An electrical cabinet beside a wet grinding machine needs its two sides and back, 60 a year, between a floor and a roof of 2 mm sheet, 350 deep and 800 wide, 980 over all; the back carries switchgear and its plate, about 45 kg together, on four welded studs. Depths count from the door's inner face and heights from the floor's underside: the right wall takes a fan and a vent with 124 square cut-outs and M4 screws on a 136 square at depth 115, heights 180 and 660, a main switch with a 12 mm hole and M4 screws on a 48 square at 95 and a 22 mm key switch at 195, both 860 high, two M20 sockets at 125, heights 380 and 460, and M5 hinge screws at 18, heights 40, 80, 920 and 960. An oil distributor hangs on the left wall by M5 screws at depths 42 and 98, height 30, two M4 cable mounts sit on the back at height 130, 250 left and 190 right of its middle, and the door brings a foam seal 12 wide and 4 thick.

Coolant mist makes every seam a risk, so both sides and the back are one sheet of 2 mm DC01, laser-cut with all its openings and folded. That leaves no upright seam at the back corners. At 60 a year, cutting the holes with the outline costs no tooling.

The front edges fold inward as lips 20 wide. They give the 12 mm seal a flat seat and stiffen the free edges. They lie 3 behind the door's face, so the 4 mm foam is squeezed by 1.

Two millimetres is too thin for threads. Hinges, fan, vent and cable mounts therefore get holes for pressed-in nuts, 6.4 for M5 and 5.4 for M4. The main switch and the oil distributor have threads of their own, and get clear holes.

The sheet is 976 high and fits between floor and roof, to which it is welded.

The model, in CadQuery:

```python
"""Cabinet shell.

x = 0 is the door's inner face, and depth runs toward -X; z = 0 is the floor's underside.
Seen from the door, the right wall (REAR_WALL) is at +Y and the left wall at -Y.
"""

import cadquery as cq

SIDES = (-1, 1)
CLEARANCE = {4: 4.5, 5: 5.5}
CLINCH = {4: 5.4, 5: 6.4}
GLAND_HOLE = 20.5
SHEET = 2
CABINET_DEPTH, CABINET_HALF, CABINET_HEIGHT = 350, 400, 980
CABINET_HINGE = (SHEET + 7, CABINET_HALF + 7)
CABINET_HINGES = (60, CABINET_HEIGHT - 40)
HINGE_SCREWS = [(27 - CABINET_HINGE[0] - CABINET_DEPTH / 2, z + s * 20) for z in CABINET_HINGES for s in SIDES]  # the finished door is screwed to the shell
OIL_BLOCK = (-70, 30)
GASKET_GAP = 3
CABINET_LIP = 20
OIL_BLOCK_SCREWS = [(OIL_BLOCK[0] + s * 28, OIL_BLOCK[1]) for s in SIDES]
REAR_WALL = cq.Plane(origin=(-CABINET_DEPTH / 2, CABINET_HALF, 0), xDir=(-1, 0, 0), normal=(0, 1, 0))
ISOLATOR, MODE_SWITCH, FAN, VENT = (-80, 860), (20, 860), (-60, 180), (-60, 660)
PUMP_SOCKETS = [(-50, v) for v in (460, 380)]
ISOLATOR_SCREWS = [(ISOLATOR[0] + s * 24, ISOLATOR[1] + t * 24) for s in SIDES for t in SIDES]
GRILLE_SCREWS = [(u + s * 68, v + t * 68) for u, v in (FAN, VENT) for s in SIDES for t in SIDES]
HOSE_MOUNTS = [(y, 130) for y in (-250, 190)]


def rear_holes(points, d):
    """Round cutters through the right wall."""
    return cq.Workplane(REAR_WALL).pushPoints(points).circle(d / 2).extrude(-SHEET)


half, front = CABINET_HALF, -GASKET_GAP
width, middle = CABINET_DEPTH + front, (front - CABINET_DEPTH) / 2
height = CABINET_HEIGHT - 2 * SHEET

# each bend has an inside radius of one thickness
inside = (
    cq.Workplane("XY", origin=(middle, 0, SHEET))
    .rect(width - 2 * SHEET, 2 * (half - SHEET))
    .extrude(height)
    .edges("|Z")
    .fillet(SHEET)
)
opening = (
    cq.Workplane("XY", origin=(front, 0, SHEET))
    .rect(4 * SHEET, 2 * (half - CABINET_LIP))
    .extrude(height)
)
shell = (
    cq.Workplane("XY", origin=(middle, 0, SHEET))
    .rect(width, 2 * half)
    .extrude(height)
    .edges("|Z")
    .fillet(2 * SHEET)
    .cut(inside)
    .cut(opening)
)

# right wall
shell = (
    shell
    .cut(cq.Workplane(REAR_WALL).pushPoints([FAN, VENT]).rect(124, 124).extrude(-SHEET))
    .cut(rear_holes([ISOLATOR], 12))
    .cut(rear_holes([MODE_SWITCH], 22.3))
    .cut(rear_holes(PUMP_SOCKETS, GLAND_HOLE))
    .cut(rear_holes(ISOLATOR_SCREWS, CLEARANCE[4]))
    .cut(rear_holes(GRILLE_SCREWS, CLINCH[4]))
    .cut(rear_holes(HINGE_SCREWS, CLINCH[5]))
)

# oil distributor on the left wall, cable mounts on the back
oil_block_holes = (
    cq.Workplane("XZ", origin=(0, SHEET - half, 0))
    .pushPoints(OIL_BLOCK_SCREWS)
    .circle(CLEARANCE[5] / 2)
    .extrude(SHEET)
)
hose_holes = (
    cq.Workplane("YZ", origin=(-CABINET_DEPTH, 0, 0))
    .pushPoints(HOSE_MOUNTS)
    .circle(CLINCH[4] / 2)
    .extrude(SHEET)
)
result = shell.cut(oil_block_holes).cut(hose_holes)
```
